This shaft carries and drives one wheel of a 5 t cart at 23 rpm, under 29.4 kN of wheel load and up to 1,500 N m, which also loads the gearbox sleeve crosswise with 5.2 kN, in the torque arm's plane 391 mm inboard of the wheel's mid-plane. Measured from the wheel's mid-plane, the hub (60 mm bore, 18 mm keyway) spans ±70 mm, two roller bearings of 55 mm bore occupy 98 to 123 mm on each side, a 70 mm seal runs between hub and inboard bearing, and a gearbox sleeve (50 mm bore, 14 mm keyway) spans 185 to 395 mm inboard, drawn by an M16 end bolt against a 50 mm bore spacer that reaches to the bearing. Outboard, a sleeve and a 13 mm wide M55 x 2 nut clamp wheel and bearing; 80 shafts a year run in greased, sealed housings.

The wheel load turns into rotating bending: 14.7 kN × 110.5 mm = 1.62 kN m at mid-wheel. Counting only the 53 mm core under the keyway, that is 111 MPa; the crosswise load adds up to 50. That load bends the shaft hardest just past the inboard bearing, where it steps down to 50 mm: 5.2 kN × 269 mm = 1.40 kN m, or 114 MPa. At the gearbox, a 44.5 mm core sees 87 MPa of shear at peak torque. Quenched and tempered 42CrMo4 suits all three.

Diameters step down from a 70 mm collar, so every piece slides on from its own end. The collar stops the wheel on one side and the inboard bearing on the other, and the seal runs on it. Rotating bending would start cracks at sharp inner corners, so those of the steps and of the thread relief have a radius of 0.8 mm. It fits under the chamfers of hub and inboard bearing, and at the step to 50 mm it ends 0.2 mm short of the spacer.

The keys are 110 and 140 mm long; at peak torque each presses its hub with about 136 MPa. The shaft ends 3 mm inside the gearbox sleeve, so the end bolt clamps the sleeve, not the shaft's end.

It is 530 mm long, turned from bar. The keyways are milled, and all seats are ground in one holding.

The model, in build123d:

```python
"""Drive shaft."""

from build123d import *

WHEEL_W = 140
WHEEL_SEAT, WHEEL_KEY = 60, (18, 11, 7, 110)  # DIN 6885: width, height, depth in the shaft, length
GEAR_SEAT, GEAR_KEY, KEY_FIT = 50, (14, 9, 5.5, 140), 0.04  # keyways P9 in the shaft
ROLLER = (55, 100, 25)  # 22211: bore, outside, width
COLLAR_D = 70
RELIEF_D = 52
ROLLER_SEAT = ROLLER[0] + 0.02
HOUSING_T = 50
HOUSING_GAP = 10
BEARING_DEPTH = 32
U_HOUSING = WHEEL_W / 2 + HOUSING_GAP
U_CAP = U_HOUSING + HOUSING_T
U_BEARING = U_CAP - BEARING_DEPTH
U_NUT = U_BEARING + ROLLER[2]
U_END, U_GEARBOX, HOLLOW_L = U_NUT + 15, 185, 210
U_TAIL = U_GEARBOX + HOLLOW_L - 3
TAIL_TAP = 32
CORNER_R = 0.8  # fits under the chamfers of hub and inboard bearing, which are 1 or more


def half_section(*corners):
    """The half section of a round piece: each corner is diameter, height and, where it has one, a chamfer."""
    spots, points = [Vector(c[0] / 2, c[1]) for c in corners], []
    for k, (corner, here) in enumerate(zip(corners, spots)):
        near = (spots[k - 1], spots[(k + 1) % len(spots)])
        points += [here + (other - here).normalized() * corner[2] for other in near] if len(corner) > 2 else [here]
    with BuildSketch(Plane.XZ) as section:
        with BuildLine():
            Polyline(*points, close=True)
        make_face()
    return section.sketch


def key_place(key, seat):
    """The middle of a key's underside on the shaft."""
    return (0, seat / 2 - key[2], 0 if seat == WHEEL_SEAT else -U_GEARBOX - HOLLOW_L / 2)


bore, hub = ROLLER_SEAT, WHEEL_W / 2
with BuildPart() as shaft:
    revolve(half_section(
        (0, U_END), (ROLLER[0], U_END, 1.5), (ROLLER[0], U_NUT + 2), (RELIEF_D, U_NUT + 2), (RELIEF_D, U_NUT - 2),
        (bore, U_NUT - 2),  # thread M55 x 2 and its relief
        (bore, hub - 2), (WHEEL_SEAT, hub - 2, 1), (WHEEL_SEAT, -hub), (COLLAR_D, -hub, 1), (COLLAR_D, -U_BEARING, 1), (bore, -U_BEARING),
        (bore, 1 - U_NUT, 1), (GEAR_SEAT, 1 - U_NUT), (GEAR_SEAT, -U_TAIL, 1), (0, -U_TAIL)), Axis.Z)
    # The inner corners, where bending would start cracks: diameter and place.
    inner = [(RELIEF_D, U_NUT + 2), (RELIEF_D, U_NUT - 2), (bore, hub - 2), (WHEEL_SEAT, -hub), (bore, -U_BEARING), (GEAR_SEAT, 1 - U_NUT)]
    middles = [(edge, edge @ 0.5) for edge in shaft.edges()]
    fillet([edge for edge, p in middles if any(abs(2 * Vector(p.X, p.Y).length - d) < 0.01 and abs(p.Z - z) < 0.01 for d, z in inner)], CORNER_R)
    revolve(half_section((0, -U_TAIL), (16, -U_TAIL), (16, -U_TAIL + TAIL_TAP), (14, -U_TAIL + TAIL_TAP), (14, -U_TAIL + TAIL_TAP + 8),
                         (0, -U_TAIL + TAIL_TAP + 12)), Axis.Z, mode=Mode.SUBTRACT)
    for key, seat in ((WHEEL_KEY, WHEEL_SEAT), (GEAR_KEY, GEAR_SEAT)):
        with BuildSketch(Plane(key_place(key, seat), (0, 0, 1), (0, 1, 0))):
            SlotOverall(key[3], key[0] - KEY_FIT)
        extrude(amount=key[1], mode=Mode.SUBTRACT)

result = shaft.part
```
